Operators open this cap at every refill, with wet gloves, dozens of times a day. It closes the 16 litre spray tank of a drone; we need 120 a year.

The tank's neck has an M80 x 2 external thread and is 18 mm high. The thread runs from its top down to 6 mm above the tank, where a flange 3 mm high lies round the neck. The neck seals on a narrow bead of about 75 mm diameter. A rubber gasket, 66 mm inside, 80.6 mm outside and 2 mm thick, must stay in the cap when it is off; closed, it is pressed to 1.7 mm.

The tank breathes through the cap by a bought two-way rubber valve. Its stem snaps into a 6 mm hole in a wall of 4 mm, and its 18 mm umbrella lies on top and needs outlet holes beneath it. It opens at 0.02 bar. Crop chemicals touch both sides.

With the valve opening at 0.02 bar, the cap hardly sees pressure. What counts is a thread that runs easily and keeps its shape when wet. Acetal does both, slides well on a plastic neck and turns cleanly. For 120 pieces a year a mould with an unscrewing core wouldn't pay.

The top is 4 mm thick, as the valve's stem requires, and flat where the umbrella seals. Two 2 mm relief holes lie 6 mm from the centre, under the umbrella and clear of the 6 mm stem hole.

The skirt is 88 mm in diameter and 15 mm deep. Closed, it ends 4.7 mm above the tank, clear of the 3 mm flange, so the gasket always takes the load. The thread stops 4 mm short of the top. The gasket sits in that plain space, slightly oversize, and the thread keeps it from falling out. About 10 mm of thread engages, nearly five turns.

A smooth, round skirt would give a wet glove nothing to hold. So it has twelve flutes down its side, milled 1.5 mm deep with a 12 mm cutter; each is 7.5 mm wide, and they leave 2.5 mm of wall outside the thread. They run from the mouth to 4 mm below the top, whose chamfered edge stays whole.

The model, in OpenSCAD:

```openscad
// Filler cap.

$fn = 96;

EDGE = 0.5;  // lead-in chamfers
FILLER_D = 80;
LID_WALL = 4;
LID_T = 4;

LID_DEPTH = 15;
VENT_D = 6;
RELIEF_D = 2;
RELIEF_HOLES = [[-6, 0], [6, 0]];

// grip for a wet glove, from the mouth up to z = 0
FLUTES = 12;
FLUTE_D = 12;
FLUTE_DEPTH = 1.5;

eps = 0.01;

// A screw cap, mouth down, with z = 0 where it bears on its gasket.
module lid_section(neck, top, hole) {
    r = neck / 2;
    big = neck / 2 + LID_WALL;
    polygon([
        [hole / 2, top],
        [big - 1.5, top],
        [big, top - 1.5],
        [big, EDGE - LID_DEPTH],
        [big - EDGE, -LID_DEPTH],
        [r + EDGE, -LID_DEPTH],
        [r, EDGE - LID_DEPTH],
        [r, 0],
        [hole / 2, 0]
    ]);
}

module lid() {
    difference() {
        rotate_extrude($fn = 192)
            lid_section(FILLER_D, LID_T, VENT_D);

        for (p = RELIEF_HOLES)
            translate([p[0], p[1], -eps])
                cylinder(d = RELIEF_D, h = LID_T + 2 * eps);

        for (i = [0 : FLUTES - 1])
            rotate([0, 0, i * 360 / FLUTES])
                translate([FILLER_D / 2 + LID_WALL - FLUTE_DEPTH + FLUTE_D / 2, 0, -2 * LID_DEPTH])
                    cylinder(d = FLUTE_D, h = 2 * LID_DEPTH);
    }
}

lid();
```
